This cap closes the rod end of an air cylinder at 8 bar, and all positions here run from its outer mounting face. Brackets locate on a 35 d11 spigot. The 40 mm barrel begins 32 mm behind the face, and four M6 screws on a 38 mm square, with 9.7 mm heads 21 mm long, hold the cap to it. A 16 mm rod passes through a 16x20x15 bush and a 16x26 seal with wiper; its spanner flats come within 23 mm ahead of the face. At the end of the stroke the piston's bumper lands 38 mm behind the face, and its 20 mm cushion spear, sealed by a 20x26x5 lip ring, reaches to 6.5 mm. A G1/4 port lies 16 mm behind the face and 6.5 mm to one side, on a flat 26.5 mm above the axis; an M5x0.5 cushion needle with a 7 mm head goes beside it. Yearly need: 20,000.

Nearly every surface that matters is round about the rod, so the cap is turned from a sawn length of extruded 6061-T6, then drilled and tapped from the top and the ends. Solid metal matters: between the port thread and the nearest screw hole there is 12.5 − 6.6 − 5 = 0.9 mm, where a casting pore would leak.

The bush goes in from the barrel side against a shoulder 1 mm thick, so air pressure pushes it home. The rod seal snaps into a 32 mm nose, which ends 21 mm ahead of the face and leaves the flats free.

A 22 mm pocket, 5.5 mm from the face at its floor, clears the spear by 1 mm all round and at its tip. The lip ring sits in a 26 mm groove near the mouth. Trapped air leaves through a 1.6 mm hole to the needle, then through a 2 mm seat into the pocket. The spigot in the barrel is 39.92 mm, with an O-ring groove.

CAD program (build123d, mm):

```python
"""Front cap."""

from math import radians, tan
from typing import NamedTuple
from build123d import *

CUT = Mode.SUBTRACT
NY = (0, -1, 0)
PZ = (0, 0, 1)
NZ = (0, 0, -1)


class Thread(NamedTuple):
    d: float
    pitch: float
    core: float


class Holes(NamedTuple):
    """Like holes: their mouths, their way, and size and depth at full diameter."""
    name: str
    at: list
    way: tuple
    d: float
    depth: float
    thread: Thread = None
    tapped: float = 0
    point: float = 140

    @property
    def tip(self):
        return self.depth + self.d / 2 * tan(radians(90 - self.point / 2))


M5F = Thread(5, 0.5, 4.5)
G14 = Thread(13.16, 1.337, 11.8)
GROOVE = 2
RECESS = 1.25
STOCK = 0.5  # on the port face of the caps' profile
LEAD_IN, FLARE = 0.8, 2 * tan(radians(30))  # cone at a mouth that a seal or bush enters: its depth, and its widening a mm
BORE = 40
SQUARE = 38
CAP, CAP_L, CAP_CORE, CAP_RIB = 53, 32, 46, 13
CORNERS = [(x * SQUARE / 2, y * SQUARE / 2) for x, y in ((1, 1), (-1, 1), (-1, -1), (1, -1))]
BOSS = 34.9
BOSS_L = 10.5
NOSE = 32
NOSE_L = 21
PORT_X, PORT_Y, PORT_SEAT, PORT_THREAD = 16, -6.5, 20, 12.5  # ISO 1179 G1/4 ports
NEEDLE_X, NEEDLE_Y = 24.5, 10.5
SPIGOT, SPIGOT_END, SPIGOT_RING, SPIGOT_ROOT = 39.92, CAP_L + 6, CAP_L + 3.2, 37.4
POCKET = 22
POCKET_MOUTH = 24
FRONT_FLOOR = 5.5
CUSHION_D, CUSHION_W, CUSHION_Z = 26, 5, SPIGOT_END - 7
BUSH, BUSH_L, BUSH_STOP = 20, 15, 17.5
WIPER, WIPER_FLOOR, BEAD, BEAD_Z = 26, -10.5, 27.6, -18
BYPASS_UP = 11.5
NEEDLE_BORE = 7
NEEDLE_SUNK = 8.4
SLEEVE = 9.7
SLEEVE_SEAT = 21.5
SPIGOT_LINE = [(SPIGOT, CAP_L), (SPIGOT, SPIGOT_END - 0.6), (SPIGOT - 0.8, SPIGOT_END)]
POCKET_LINE = [(POCKET_MOUTH, SPIGOT_END), (POCKET_MOUTH, CUSHION_Z + 1), (POCKET, CUSHION_Z + 1)]
WIPER_LINE = [(WIPER + FLARE * LEAD_IN, -NOSE_L), (WIPER, LEAD_IN - NOSE_L), (WIPER, WIPER_FLOOR), (BUSH_STOP, WIPER_FLOOR)]
BUSH_LINE = [(BUSH + FLARE * LEAD_IN, FRONT_FLOOR), (BUSH, FRONT_FLOOR - LEAD_IN), (BUSH, FRONT_FLOOR - BUSH_L),
             (BUSH_STOP, FRONT_FLOOR - BUSH_L)]
NOSE_LINE = [(NOSE - 2, -NOSE_L), (NOSE, 1 - NOSE_L), (NOSE, -BOSS_L - 1.5), (BOSS, -BOSS_L), (BOSS, 0)]


def axial(at, way):
    return Plane(origin=at, z_dir=way)


def spin(line, mode=Mode.ADD, on=Plane.XY, ring=False):
    """Revolves (diameter, z) points, closed to the axis unless they are a ring's section."""
    line = line if ring else [(0, line[0][1]), *line, (0, line[-1][1])]
    with BuildSketch(Plane(on.origin, on.x_dir, -on.y_dir)) as section:
        Polygon(*dict.fromkeys((d / 2, z) for d, z in line), align=None)
    revolve(section.sketch, Axis(on.origin, on.z_dir), mode=mode)


def disc(d, z0, z1, mode=Mode.ADD, on=Plane.XY, draft=0):
    """A round of diameter d at z0, which narrows by the draft toward z1."""
    spin([(d, z0), (d - 2 * abs(z1 - z0) * tan(radians(draft)), z1)], mode, on)


def sleeve(inner, outer, z0, z1, mode=Mode.ADD, on=Plane.XY):
    spin([(inner, z0), (outer, z0), (outer, z1), (inner, z1)], mode, on, ring=True)


def grooves(*each):
    for root, z0, z1 in each:
        sleeve(root, BORE + 1, z0, z1, CUT)


def drill(*each):
    for h in each:
        for at in h.at:
            spin([(h.d, 0), (h.d, h.depth), (0, h.tip)], CUT, axial(at, h.way))
            if h.thread:
                disc(h.thread.d, 0, h.tapped, CUT, axial(at, h.way))


def lead_in(d, at, way):
    spin([(d + FLARE * LEAD_IN, 0), (d, LEAD_IN)], CUT, axial(at, way))


def cap_section():
    with BuildSketch() as section:
        Circle(CAP_CORE / 2)
        with Locations(*CORNERS[2:]):
            Circle((CAP - SQUARE) / 2)
        with Locations((0, SQUARE / 2)):
            SlotCenterToCenter(SQUARE, CAP - SQUARE)
        Rectangle(CAP, CAP_RIB)
        fillet([v for v in section.vertices() if Vector(v).length < CAP_CORE / 2 + 0.1], 1.2)
        fillet([v for v in section.vertices() if abs(v.X) > CAP / 2 - 0.1 and abs(v.Y) < CAP_RIB], 0.8)
        with Locations((0, CAP / 2)):
            Rectangle(SQUARE, 2 * STOCK)
    return section.sketch


def cap_holes(side):
    """The holes in a cap's top, in its outer face and in its spigot."""
    port, needle = [(side * PORT_Y, CAP / 2, PORT_X)], [(side * NEEDLE_Y, CAP / 2, NEEDLE_X)]
    corners = [(x, y, 0) for x, y in CORNERS]
    return ([Holes("port G1/4", port, NY, G14.core, 20, G14, RECESS + PORT_THREAD),
             Holes("port seal recess", port, NY, PORT_SEAT, RECESS, point=180),
             Holes("needle bore", needle, NY, NEEDLE_BORE, NEEDLE_SUNK, point=180),
             Holes("needle thread", [(side * NEEDLE_Y, CAP / 2 - NEEDLE_SUNK, NEEDLE_X)], NY, M5F.core, 7.85, M5F, 5.6),
             Holes("needle seat", needle, NY, 2, 24)],
            [Holes("screw heads", corners, PZ, SLEEVE + 0.3, SLEEVE_SEAT, point=180),
             Holes("screw holes", corners, PZ, 6.4, CAP_L + 0.5)],
            [Holes("cushion bypass", [(side * NEEDLE_Y, BYPASS_UP, SPIGOT_END)], NZ, 1.6, SPIGOT_END - NEEDLE_X, point=118)])


def cap(side, boss, floor):
    with BuildPart() as part:
        extrude(Pos(0, 0, boss[0][1]) * cap_section(), SPIGOT_END - boss[0][1])
        spin([*boss, (2 * CAP, 0), (2 * CAP, CAP_L), *SPIGOT_LINE], Mode.INTERSECT)
        split(bisect_by=Plane.XZ.offset(-CAP / 2))
        grooves((SPIGOT_ROOT, SPIGOT_RING - GROOVE / 2, SPIGOT_RING + GROOVE / 2))
        spin([*POCKET_LINE, (POCKET, floor)], CUT)
        disc(CUSHION_D, CUSHION_Z, CUSHION_Z + CUSHION_W, CUT)
        for holes in cap_holes(side):
            drill(*holes)
        lead_in(NEEDLE_BORE, (side * NEEDLE_Y, CAP / 2, NEEDLE_X), NY)
    return part.part


with BuildPart() as front:
    add(cap(1, NOSE_LINE, FRONT_FLOOR))
    spin(WIPER_LINE + BUSH_LINE[::-1], CUT)
    disc(BEAD, BEAD_Z, BEAD_Z + GROOVE, CUT)

result = front.part
```
